- Holds a drone's 9.9 kg battery down; two share the job. If the aircraft tips over, each carries 49 N.
- Worked by a thumb, with 45° of swing between open and shut.
- Datum: the pivot, a 5 mm shoulder screw standing in the top edge of a 10 mm thick bar, on the bar's middle line. Its shoulder leaves 3.7 mm under the head, 0.7 of it for a wave washer.
- A 3 mm stop pin stands in the same edge, 9 mm from the pivot toward the battery's middle.
- The battery's face is parallel to the bar, 7.5 mm from the pivot. Its pocket is 9 mm deep, runs from 9 to 36 mm along the bar, and spans from 0.8 below the bar's top to 5.2 above.
- On the other side, a rail begins 31 mm from the pivot.
- Outdoors, wet; 400 a year.

A flat lever does the whole job, so it is laser-cut from 3 mm 6061-T6, with the pivot hole drilled to 5.1 mm. Tumbling takes the edges off for the thumb, and the plate is anodised black.

The nose reaches 14.5 mm from the pivot's line, which puts it 7 mm into the pocket. Turned back by 45 degrees, it clears the battery's face. The tail is 22 mm long, stops short of the rail, and gives the thumb its lever.

The stop is built in: a curved slot of 9 mm radius, 3.2 mm wide, runs over the pin and ends the swing both ways.

The weakest section is beside the pivot hole. Taking the full arm there, 49 N x 20 mm on 4.9 x 3² / 6 = 7.35 mm³ gives 133 MPa, about half of yield.

CAD program (CadQuery, mm):

```python
"""Battery latch. It turns about z; shut, its nose lies along +x and reaches toward +y, into the pack. A thumb on its tail opens it."""

import math

import cadquery as cq

CROSS_T = 10
LATCH_T = 3
LATCH_TAIL = 22
LATCH_NOSE = 31
LATCH_REACH = 14.5
LATCH_TURN = 45
LATCH_PIVOT = 5
LATCH_PIN = 3
LATCH_PIN_R = 9


def polar(radius, angle):
    """The point at a radius and an angle in degrees about the pivot."""
    a = math.radians(angle)
    return radius * math.cos(a), radius * math.sin(a)


half = CROSS_T / 2
base = cq.Workplane("XY", origin=(0, 0, -LATCH_T / 2))

latch = (
    base.polyline([(-LATCH_TAIL, -half), (LATCH_NOSE, -half), (LATCH_NOSE, LATCH_REACH), (8, LATCH_REACH), (0, half), (-LATCH_TAIL, half)])
    .close()
    .extrude(LATCH_T)
    .edges("|Z")
    .fillet(4)
)

# for the stop pin
slot_r = (LATCH_PIN + 0.2) / 2
inner, outer = LATCH_PIN_R - slot_r, LATCH_PIN_R + slot_r
end_x, end_y = polar(LATCH_PIN_R, LATCH_TURN)
out_x, out_y = polar(slot_r, LATCH_TURN + 90)
slot = (
    base.moveTo(outer, 0)
    .threePointArc(polar(outer, LATCH_TURN / 2), polar(outer, LATCH_TURN))
    .threePointArc((end_x + out_x, end_y + out_y), polar(inner, LATCH_TURN))
    .threePointArc(polar(inner, LATCH_TURN / 2), (inner, 0))
    .threePointArc((LATCH_PIN_R, -slot_r), (outer, 0))
    .close()
    .extrude(LATCH_T)
)
pivot = base.circle(LATCH_PIVOT / 2 + 0.05).extrude(LATCH_T)

result = latch.cut(slot).cut(pivot)
```
